The lid of a UV curing unit must stay open at 102 degrees without a side stay. An arm at each end of its hinge bar does this by landing on a fixed pad. Sizes are from the hinge axis.
- Bar: 22 mm round, with a groove across each end, 4 mm deep and 12 mm high. With the lid shut the groove is level, its upper flank 5 mm above the axis. A 4 mm pivot pin runs along the axis.
- Lid: 2 mm sheet in the same bar, underside 3 mm above the axis, present from 6.5 mm forward at one end.
- Pad, met from below with the lid open: underside 9.8 mm below the axis, centred 25 mm forward.
- Load: 312 N at each pad, from a 40 N shove 390 mm out.
- Room: with the lid shut, a pocket 7 mm wide reaches 24 mm behind and 31.8 mm below the axis. The floor lies 36.8 mm below.
- 80 a year, two to a unit.

Only 25 mm of lever holds a lid that is pushed 390 mm out, so strength comes first. The arm is milled from 7075 flat bar, 4 mm thick to fill the groove. Being flat, it fits either end.

Its tongue is 11.94 mm high, which leaves 0.06 mm of play, and has a 4.1 mm hole for the pivot pin. From 4 mm forward it steps down to pass 0.2 mm under the lid.

Behind the axis the arm bends into a finger that lies level under the pad when the lid is open. The finger tapers from about 10 mm to 4 mm, as the bending falls towards its tip. The tip swings within 33 mm of the axis and clears the floor. Radii of 3.5 mm ease the bend.

If the section at the pin hole took the whole moment, it would see 312 x 25/80 mm³ = 98 MPa. Should one pad touch first, that doubles to 195 MPa, against about 500 for 7075 and 275 for 6061.

CAD program (CadQuery, mm):

```python
"""Stop arm. As it stands with the lid open: the tongue across the hinge bar, the finger level under its pad."""

import math
import cadquery as cq

TOP = 254
DECK_T = 3
SEAL_FRAME_T = 6
LEDGE_Z = TOP - DECK_T
SEAL_FRAME_Z = LEDGE_Z - SEAL_FRAME_T
LID_GAP = 0.8  # over the deck at the hinge, for coats and tolerances: the lid lands on its front edge
HINGE_X = -117
HINGE_Z = 251 + LID_GAP
HINGE_D = 22
LID_T = 2
LID_FRONT = 310
LID_OPEN = 102
LID_LEAN = math.degrees(math.atan(LID_GAP / (LID_FRONT - HINGE_X)))
STOP_T, STOP_W, STOP_PLAY, STOP_BORE = 4, 12, 0.06, 4.1  # an arm in a cross groove at each end of the hinge bar, with the pivot pin through it
STOP_KNEE, STOP_REACH, STOP_TIP, STOP_ROUND = 22, 30, 4, (1, 3.5)  # its knee and its tip from the axis; height of the tip; radii at tip and knee
STOP_STEP = 4
STOP_STEP_ROUND = 2
STOP_PAD = (12, 10, 3)
LID_PLAY = 0.1  # under the lid in the hinge bar's slit, whose lips carry it
LID_SLOT_Z = TOP + LID_GAP - HINGE_Z - LID_PLAY
LID_SLOT_W = LID_T + LID_PLAY
STOP_TOP = LID_SLOT_Z + LID_SLOT_W  # the groove's upper flank is that of the slit

turn, land = math.radians(LID_OPEN - LID_LEAN), SEAL_FRAME_Z - STOP_PAD[2] - HINGE_Z
upper, lower, step = STOP_TOP - STOP_PLAY / 2, STOP_TOP - STOP_W + STOP_PLAY / 2, LID_SLOT_Z - LID_PLAY


def turned(x, y):
    return (x * math.cos(turn) - y * math.sin(turn), x * math.sin(turn) + y * math.cos(turn))


tongue = [turned(*corner) for corner in ((0, lower), (HINGE_D, lower), (HINGE_D, step), (STOP_STEP, step), (STOP_STEP, upper), (0, upper))]
knee = turned(-STOP_KNEE, upper)
throat = (tongue[0][0] + (land - tongue[0][1]) / math.tan(turn), land)
tip = [(STOP_REACH, land - STOP_TIP), (STOP_REACH, land)]

finger = cq.Workplane("XY").polyline([tongue[0], tongue[-1], knee, *tip, throat]).close().extrude(STOP_T)
arm = (
    cq.Workplane("XY")
    .polyline(tongue)
    .close()
    .extrude(STOP_T)
    .intersect(cq.Workplane("XY").circle(HINGE_D / 2).extrude(STOP_T))
    .union(finger)
)
for corners, radius in zip((tip, (knee, throat), (tongue[3],)), (*STOP_ROUND, STOP_STEP_ROUND)):
    edges = [
        arm.edges("|Z").edges(cq.selectors.NearestToPointSelector((*corner, STOP_T / 2))).val()
        for corner in corners
    ]
    arm = arm.newObject(edges).fillet(radius)

result = arm.faces(">Z").workplane(origin=(0, 0, 0)).hole(STOP_BORE)
```
